For transport, a drone's two propeller blades fold back along the arm. Something must keep them from flapping and chafing in the car. It comes off before each flight.

- The arm is a 28 mm tube, the datum is its axis, and there is free tube inboard of the blade tips.
- Where the piece sits, the folded blades lie side by side, slightly overlapped. Together they fill a band about 36 mm wide and 5 mm high, centred 36 mm above the axis.
- The band runs from 14 mm on one side of the arm to 22 mm on the other. On half of the arms the sides are swapped, and one piece must fit all.
- On and off by hand, without tools, and without scratching blades or tube.
- It should be easy to notice when left on.
- 900 a year.

Soft foam grips without scratching and needs no fastener. A flat profile 20 mm thick is enough, so I cut it from sheet with a laser.

The lower part has a 27 mm hole for the 28 mm tube, so it holds by its own squeeze. An 18 mm mouth below lets it be pushed on from above. It goes on inboard of the tips and then slides outward over them.

The blades enter a slot 48 mm wide and 3.5 mm high, 36.2 mm above the tube's axis. The slot is centred, so its 24 mm each way takes the 22 mm side of either hand. But it leaves 10 mm free on the 14 mm side, so its ends can't keep the blades from swinging in the car. Its height does: it is lower than the blades' 5 mm, so the foam squeezes them by about 1.5 mm. A slot 5.5 mm high would clear them by 0.5 mm and not grip. The blades' tips are less than 3 mm high, so they still enter freely.

The slot is closed all round, as the laser can pierce the foam inside it. A slit out to the edge would leave the foam above the blades held at one end only.

The outline widens from 50 mm at the bottom to 64 mm at the top, so foam remains beyond both ends of the slot. Corners are rounded by 13 mm. The block stands only about 9 mm above the blades, and in black foam, on a black arm with near-black blades, it would be easily missed before take-off. So it is cut from bright orange foam.

The model, in CadQuery:

```python
"""Blade holder of bright orange foam, lying flat: the arm's axis is z, and y is up."""

import cadquery as cq

TUBE_D = 28
SEAT_Z = 29
HUB_T = 3.4
ROOT_T = 4.4
WASHER_T = 1.6
HUB_GAP = ROOT_T + 2 * WASHER_T
BLADE_Z = SEAT_Z + HUB_T + HUB_GAP / 2
HOLDER_T = 20
HOLDER_TOP = 48
HOLDER_UNDER = 26
HOLDER_WIDE, HOLDER_NARROW, HOLDER_CORNER = 64, 50, 13
HOLDER_SLOT, HOLDER_GRIP, HOLDER_MOUTH = (48, 3.5), TUBE_D - 1, 18  # the slot squeezes the blades, which are 5 high

outline = [
    (-HOLDER_NARROW / 2, -HOLDER_UNDER),
    (HOLDER_NARROW / 2, -HOLDER_UNDER),
    (HOLDER_WIDE / 2, HOLDER_TOP),
    (-HOLDER_WIDE / 2, HOLDER_TOP),
]

holder = (
    cq.Workplane("XY")
    .polyline(outline).close()
    .extrude(HOLDER_T)
    .edges("|Z").fillet(HOLDER_CORNER)
    .moveTo(0, 0).circle(HOLDER_GRIP / 2).cutBlind(HOLDER_T)
    .moveTo(0, -HOLDER_UNDER).rect(HOLDER_MOUTH, 2 * HOLDER_UNDER).cutBlind(HOLDER_T)
    .moveTo(0, BLADE_Z).slot2D(*HOLDER_SLOT).cutBlind(HOLDER_T)
)

result = holder
```
